Between a housing's flat top and the bearing cover bolted on it, something must set the height of the whole output unit, so that its rollers come level with a cam. The gap is nominally 4 mm, and each unit is measured and corrected by a few tenths. The cover has a Ø330 flange, a Ø260 spigot 24 long below it, and four M10 screws evenly spaced on Ø300. Two M10 threads for jacking screws lie opposite each other on the same circle, each midway between two screws. Up to 28 kN presses straight down through the joint. Correction should not require lifting the cover's spigot out of its bore. The yearly need is spacers for 150 machines.

A full ring could only come off over the end of the 24 mm spigot. I split it into two halves with a 12 mm gap between them. With the screws out and the cover raised just off the joint, each half slides out sideways, because its Ø264 inside clears the Ø260 spigot. The jacking screws set the width of the gap, which lies under their threads: at 3 mm an M10 screw would land on the ends of both halves and hold them fast. At 12 mm the screws pass between the halves, with 1 mm to spare on each side, and stand on the housing.

Each half is laser-cut from S235 plate and ground on both faces. Grinding makes the faces parallel and is also how the height is corrected, so no stock of thin foils is needed. But it only takes metal off, and halves made at the nominal 4 mm would leave nothing for a unit that needs a few tenths more. So they are cut from 5 mm plate and first ground to 4.5 mm, which is how the program draws them, then ground as a pair to the thickness that the measured unit needs. The outside is Ø329, just inside the cover's edge.

Strength decides nothing here. The two halves offer about 29,100 mm², so 28 kN makes under 1 MPa. The holes are Ø11, two in each half, and the steel is blackened against rust. The last grinding takes the black off the faces, so they are oiled as the halves go in.

The part in OpenSCAD (millimetres):

```openscad
// Cover shim. Half of the ring that is ground to bring the rollers level with the cam's axis.

$fn = 360;

clear_10 = 11;  // clearance hole for M10
shim_t = 4;  // nominal, as fitted
grind_stock = 0.5;  // on top of that, for a unit that needs a thicker pair
shim_gap = 12;  // the cover's M10 jacking screws pass through it to the housing
cover_d = 330;
cover_pcd = 300;
cover_spigot_d = 260;
eps = 0.01;

module circle_of(pcd, count, start = 0) {
    for (k = [0 : count - 1])
        rotate(start + 360 * k / count)
            translate([pcd / 2, 0])
                children();
}

module cover_bolts() {
    circle_of(cover_pcd, 4, 45) children();
}

module shim() {
    linear_extrude(shim_t + grind_stock)
        intersection() {
            difference() {
                circle(cover_d / 2 - 0.5);
                circle(cover_spigot_d / 2 + 2);
                cover_bolts() circle(d = clear_10, $fn = 96);
            }
            translate([shim_gap / 2, -cover_d / 2])
                square(cover_d);
        }
}

shim();
```
